It closes a toy robot's left gearbox and carries the wheel's axle. Datum: middle of the box's lower front edge; x left; positions as (y, z); mm.
- Case rim: plane x 24, y 11.6–45.7, top z 24.3, open at z −1. Screws, 2.2: (14.3, 21.6), (44.9, 10.5). Locating hole, 2.4: (22.5, 21.6); locating slot: (42.7, 21.3); both 9 deep.
- Acetal axle, 3.95: (22.5, 9), 138 rpm. Its collar, 7 across, ends at x 23.9 and must be held in. The wheel load, 17 N at worst, acts at x 47.7.
- Fixed gear pins, 1.5: (31.88, 15.21), ending x 25.5; (35.64, 6.76), ending x 24. Their gears end at x 23.6 and 18.45.
- Room outside: x 25.5; x 28.5 at the screws and for y 26–34 from z 10 to 21; at the axle a 7.2 hole, then the wheel's nut at x 31.7.
- 20,000 a year.

The wheel hangs far outside the case, so the bearing should reach out toward it. I run it to x 30.6, 1.1 mm short of the nut: a plain bore 6.6 mm long in a boss 7 mm across. That leaves the 17 N a lever of 17.1 mm.

Polyamide runs well against the acetal axle, and injection moulding makes plate, bearing and pin seats in one piece. The bore is 4.10 mm at its outer end, 0.15 mm over the axle, and opens slightly inward for the core. The plate, 1.3 mm thick, holds the axle's collar in.

Both gear pins end in blind holes, so they can't creep out. One needs a small boss outside the plate. The other's boss reaches in to x 18.65 and also keeps its gear in place.

Two dowels, 6.5 mm long, enter the case before the cover meets either pin, so the pins needn't be hunted for.

CAD program (build123d, mm):

```python
"""Left gear cover."""

import math
from functools import cache
from build123d import *

DRAFT = 0.5
LEAD_IN = 0.35
CEILING = 24.4
FIT = 0.1
BELLY_Z = -1
CLEAR_D = 2.5
BOSS_D = 4.8
AXLE = (22.5, 9)  # y, z
MODULE = 0.5
Z_PINION, Z_WHEEL, Z_OUTPUT = 9, 28, 36
PINION_TIP_R = 2.92
STAGE, LAST_STAGE = MODULE * (Z_PINION + Z_WHEEL) / 2, MODULE * (Z_PINION + Z_OUTPUT) / 2


def polar(start, length, angle):
    return start[0] + length * math.cos(math.radians(angle)), start[1] + length * math.sin(math.radians(angle))


PIN_1 = polar(AXLE, LAST_STAGE, 33.5)
PIN_2 = polar(PIN_1, STAGE, -66)
GEAR_PIN_D = 1.5
GEAR_PIN_L = 16
GEAR_PINS = [(PIN_1, 9.5), (PIN_2, 8)]  # axis and inner end; the pins are shut in blind holes at both ends
CASE_X, CASE_WALL, CASE_RIM, COVER_T = 9.4, 2, 24, 1.3
CASE_Y0, CASE_Y1, CASE_TOP, CASE_R = 11.6, 45.7, CEILING - FIT, 3
CASE_SCREWS = [(14.3, 21.6), (44.9, 10.5)]
DOWELS, DOWEL_D, DOWEL_L, DOWEL_PLAY = [(22.5, 21.6), (42.7, 21.3)], 2.4, 6.5, 0.06  # they set the cover before it meets the gear pins
GEAR_X, GEAR_STEP = CASE_X + CASE_WALL + FIT, 2.05  # first gear's inner end; from one gear to the next
MIDDLE_L = 4.9
THIRD_L = 8
THRUST = 0.3
THRUST_D = 3.3
PIN_BOSS_D = 3.6
AXLE_D = 3.95
AXLE_PLAY = 0.15
BEARING_D, BEARING_X = 7, 30.6
SWITCH_Z = 11.5
CUT = Mode.SUBTRACT


def bosses(points, d, span, taper=0, mode=Mode.ADD, plane=Plane.XY):
    """Round bosses or holes, d across at the first end of their span along the plane's normal."""
    rise = span[1] - span[0]
    with BuildPart() as boss:
        with BuildSketch(Plane.XZ):
            far = d / 2 - abs(rise) * math.tan(math.radians(taper))
            Polygon((0, span[0]), (d / 2, span[0]), (far, span[1]), (0, span[1]), align=None)
        revolve(axis=Axis.Z)
    with Locations(*[plane.location * Pos(p) for p in points]):
        add(boss.part, mode=mode)


def lead_in(points, d, mouth, way, plane=Plane.XY):
    """Chamfers the mouths of holes that go that way along the plane's normal."""
    bosses(points, d + 2 * LEAD_IN, (mouth, mouth + way * (LEAD_IN + FIT)), 45, CUT, plane)


@cache
def case_outline(inset=0):
    """Of a gear case and its cover, or of the room inside, which is open to the trough below."""
    with BuildSketch(Plane.YZ) as outline:
        with Locations((CASE_Y0 + inset, CASE_TOP - inset)):
            Rectangle(CASE_Y1 - CASE_Y0 - 2 * inset, CASE_TOP - BELLY_Z, align=(Align.MIN, Align.MAX))
        fillet(outline.vertices().group_by(Axis.Y)[-1], CASE_R - inset)
        with Locations(*CASE_SCREWS, *DOWELS):
            Circle(BOSS_D / 2 - FIT, mode=CUT if inset else Mode.ADD)
        with Locations((CASE_Y0, SWITCH_Z + 0.2)):  # the case's notch for switch terminals beside it; the cover only follows it
            Rectangle(0.6, 2.2, mode=CUT)
    return outline.sketch


outside, on_side = CASE_RIM + COVER_T, dict(plane=Plane.YZ)
mouths = GEAR_X + 2 * GEAR_STEP + THIRD_L + FIT, GEAR_X + GEAR_STEP + MIDDLE_L + 2 * FIT  # of the pins' holes: the gears' thrust faces
with BuildPart() as cover:
    extrude(Pos(CASE_RIM, 0, 0) * case_outline(), amount=COVER_T)
    bosses([AXLE], BEARING_D, (outside, BEARING_X), DRAFT, **on_side)
    bosses([PIN_1], 2 * PINION_TIP_R, (CASE_RIM, CASE_RIM + THRUST), mode=CUT, **on_side)  # clears the gear's gate mark
    bosses([PIN_1], THRUST_D, (outside, mouths[0]), **on_side)
    bosses([PIN_1], PIN_BOSS_D, (outside, outside + 1.7), DRAFT, **on_side)
    bosses([PIN_2], PIN_BOSS_D, (CASE_RIM, mouths[1]), DRAFT, **on_side)
    bosses(DOWELS, DOWEL_D - DOWEL_PLAY, (CASE_RIM, CASE_RIM - DOWEL_L), DRAFT, **on_side)
    chamfer(cover.edges().group_by(Axis.X)[0], LEAD_IN)
    bosses([AXLE], AXLE_D + AXLE_PLAY, (BEARING_X, CASE_RIM), -DRAFT, CUT, **on_side)
    lead_in([AXLE], AXLE_D + AXLE_PLAY, CASE_RIM, 1, **on_side)
    for (at, x), mouth in zip(GEAR_PINS, mouths):
        bosses([at], GEAR_PIN_D + 0.08, (GEAR_X, x + GEAR_PIN_L + 0.5), mode=CUT, **on_side)
        lead_in([at], GEAR_PIN_D + 0.08, mouth, 1, **on_side)
    bosses(CASE_SCREWS, CLEAR_D, (CASE_RIM, outside), mode=CUT, **on_side)

result = cover.part
```
